A left side wall, as seen from the front, for the drawer boxes of a coffee table. One slide hangs on its outer face, so it takes half of a 156 N loaded drawer and passes on a 40 N pull.

Depths run back from the rear of the drawer's face board; heights are from the floor.
- Room: a rail's top at 59 and a shelf's underside at 188; the table's back is at 503.
- Slide: centred at height 124, with 3.5 x 13 screws at 39, 199 and 359.
- Inner front: 0 to 18 deep. Drawer back: 410 to 425. Both butt against the inner face and have pilots for 3.5 mm screws at heights 92 and 156, at depths 10.5 and 417.5.
- Bottom: 6 thick before lacquer, underside at 73.7, reaching 5.5 past the inner face. It is slid in from the rear before the back goes on.

We need 1,200 a year.

Fifteen millimetres is enough for the slide screws: their pilots go 12.5 deep and stay 2.5 short of the inside. The material is MDF, routed and lacquered.

The wall is 120 high, centred on the slide, which leaves 5 above the rail and 4 under the shelf. It is 430 long and runs 5 past the drawer back. The end screws then sit 10.5 and 12.5 from the ends, at least three screw diameters, so the board does not split out behind them. Their 4 mm holes are countersunk on the outside to keep the heads flush beside the slide.

The groove for the bottom is 6.6 wide and 6 deep, and leaves 9 of board. It runs the full length, so the bottom can slide in from the rear. Groove and screw holes are on opposite faces, which costs a second set-up on the router.

CAD program (CadQuery, mm):

```python
"""Left drawer side.

The origin is the middle of the outer face, 215 behind the face board and 124 above the floor.
x runs toward the front, y up and z outward.
"""

import cadquery as cq

BOARD = 15
GAP = 2
BOX_L, BOX_H = 430, 120
INNER_T, BOX_BACK_IN = 18, 5  # keep the screws of inner front and back 3 d from the ends of the sides
GROOVE_W, GROOVE_DEPTH, GROOVE_UP = 6.6, 6, 13  # takes the thickest board, painted
RUNNER_HOLES = (37, 197, 357)
PITCH = 32
AXIS = BOARD / 2
PILOT_D, CLEAR_D, SINK_D = 2.5, 4, 7.2
SHORT_PILOT = 12.5
GROOVE_Y = GROOVE_UP - BOX_H / 2

# the front end of the side lies at +x
FRONT_SCREW_X = BOX_L / 2 - INNER_T + AXIS
BACK_SCREW_X = -BOX_L / 2 + BOX_BACK_IN + AXIS

groove = (
    cq.Workplane("XY", origin=(0, GROOVE_Y, -BOARD))
    .rect(BOX_L, GROOVE_W)
    .extrude(GROOVE_DEPTH)
)

result = (
    cq.Workplane("XY")
    .rect(BOX_L, BOX_H)
    .extrude(-BOARD)
    .cut(groove)
    # countersunk screws into inner front and back
    .faces(">Z").workplane(origin=(0, 0, 0))
    .pushPoints([(x, y) for x in (FRONT_SCREW_X, BACK_SCREW_X) for y in (-PITCH, PITCH)])
    .cskHole(CLEAR_D, SINK_D, 90)
    # pilot holes for the slide runner
    .faces(">Z").workplane(origin=(0, 0, 0))
    .pushPoints([(BOX_L / 2 - GAP - y, 0) for y in RUNNER_HOLES])
    .hole(PILOT_D, SHORT_PILOT)
)
```
